- Streamlined cover over the hub and screw of an anticlockwise drone propeller. It should look like polished metal.
- Users pull it off with their fingers to reach the screw, then push it back. It must stay on at 5,600 rpm.
- Datum: rotor axis, blades along x, z from the ground.
- Hub: 13.4 mm across, rim at z 57.5.
- On the hub stands a collar, up to z 60.6. It carries a rubber O-ring, 11.24 mm outside, centred at z 59.1. Below the ring, the collar is 10.4 mm across from z 57.5 to 58.4.
- At each blade root the rim is cut down along a slope. At +x it runs from y -4.6, z 54.9 to y 4.2, z 58.2; the other cut is the same, turned by 180°. An 11 mm core stays standing inside. Past the point where the slope meets the rim, the blade root itself stands about 0.1 mm above the rim, at +x from y 2.5 to 4.3.
- 200,000 a year.

A push-on cover needs a spring somewhere, and the O-ring already is one. The bore is 10.8 mm, which squeezes the ring by 0.22 mm. Below it a bead narrows the bore to 10.6 mm. The bead passes over the ring on the way down and lies behind it, so the rubber has to give way before the cover comes off.

The mouth is 11.4 mm wide, a little more than the ring, so the cover centres itself before it grips.

Two tongues reach down into the cuts at the blade roots with 0.1 mm of room. They close the gaps and keep the spinner from turning on its ring. Because the cuts slope with the blades, this spinner fits one direction of rotation only.

The cover's flat edge sits on the rim. A plain edge would land on the blade roots where they stand above the rim, and stop the cover about 0.1 mm short. So the edge has a relief 0.25 mm deep at +x from y 2 to 4.5, and the same turned by 180°. That leaves more than 0.1 mm of room over the roots.

The dome rises to z 68.2, with side walls of 1.3 mm. ABS is the material because it takes chrome plating well. The bead is only 0.1 mm high, so it strips off the mould's core without a slide.

CAD program (CadQuery, mm):

```python
"""Spinner A."""

import cadquery as cq

WALL = 1.0
PLAY = 0.1
HUB_R = 6.7
HUB_TOP = 57.5
PROP_PARTING = 54.0
HUB_WEB_TOP = 58.4
SPINNER_SEAT_TOP = 59.8
SPINNER_TOP = 68.2
SPINNER_BORE_R, SPINNER_BEAD, SPINNER_MOUTH_R = 5.4, 0.1, 5.7  # the bead passes over the ring and lies behind it
ROOT_NOTCH = [(-4.6, 54.9), (4.2, 58.2)]  # the spinner's skirt follows the blade's root down this slope
ROOT_RELIEF, RELIEF_DEPTH = [(3, 2), (7, 2), (7, 4.5), (3, 4.5)], 0.25  # the blade's root stands about 0.1 above the rim here


def root_notches(inset=0.0):
    """Where the spinner's skirt comes down on the two blade roots."""
    (y0, z0), (y1, z1) = ROOT_NOTCH
    notch = (
        cq.Workplane("YZ", origin=(1, 0, 0))
        .polyline([(y0, z0), (y1, z1), (y1, 62), (y0, 62)])
        .close()
        .offset2D(-inset, "intersection")
        .extrude(8)
    )
    return notch.union(notch.rotate((0, 0, 0), (0, 0, 1), 180))


def ogive(r, top, foot):
    """The spinner's dome, or the room in it."""
    rise = top - SPINNER_SEAT_TOP
    return (
        cq.Workplane("XZ")
        .moveTo(r, foot)
        .lineTo(r, SPINNER_SEAT_TOP - 1)
        .bezier([(r - 0.1, SPINNER_SEAT_TOP + 0.4 * rise), (0.5 * r, top), (0, top)], includeCurrent=True)
        .lineTo(0, foot)
        .close()
        .revolve(360, (0, 0, 0), (0, 1, 0))
    )


skirt = (
    cq.Workplane("XY", origin=(0, 0, PROP_PARTING))
    .circle(HUB_R)
    .extrude(HUB_TOP - PROP_PARTING)
    .intersect(root_notches(PLAY))
)
spinner = ogive(HUB_R, SPINNER_TOP, HUB_TOP).union(skirt)

# the room, the bead, and a mouth that is wider than the fitted ring
bead, foot = SPINNER_BORE_R - SPINNER_BEAD, PROP_PARTING - 1
mouth = (
    cq.Workplane("XZ")
    .polyline([
        (0, foot),
        (SPINNER_MOUTH_R + 0.08, foot),
        (SPINNER_MOUTH_R, HUB_TOP),
        (bead, HUB_TOP + 0.6),
        (bead, HUB_WEB_TOP - 0.05),
        (SPINNER_BORE_R, HUB_WEB_TOP + 0.2),
        (0, HUB_WEB_TOP + 0.2),
    ])
    .close()
    .revolve(360, (0, 0, 0), (0, 1, 0))
)
spinner = spinner.cut(ogive(SPINNER_BORE_R, SPINNER_TOP - WALL, HUB_WEB_TOP + 0.2)).cut(mouth)

# reliefs over the blade roots, so that the edge sits on the rim
relief = (
    cq.Workplane("XY", origin=(0, 0, HUB_TOP - 1))
    .polyline(ROOT_RELIEF)
    .close()
    .extrude(RELIEF_DEPTH + 1)
)
spinner = spinner.cut(relief).cut(relief.rotate((0, 0, 0), (0, 0, 1), 180))

result = spinner
```
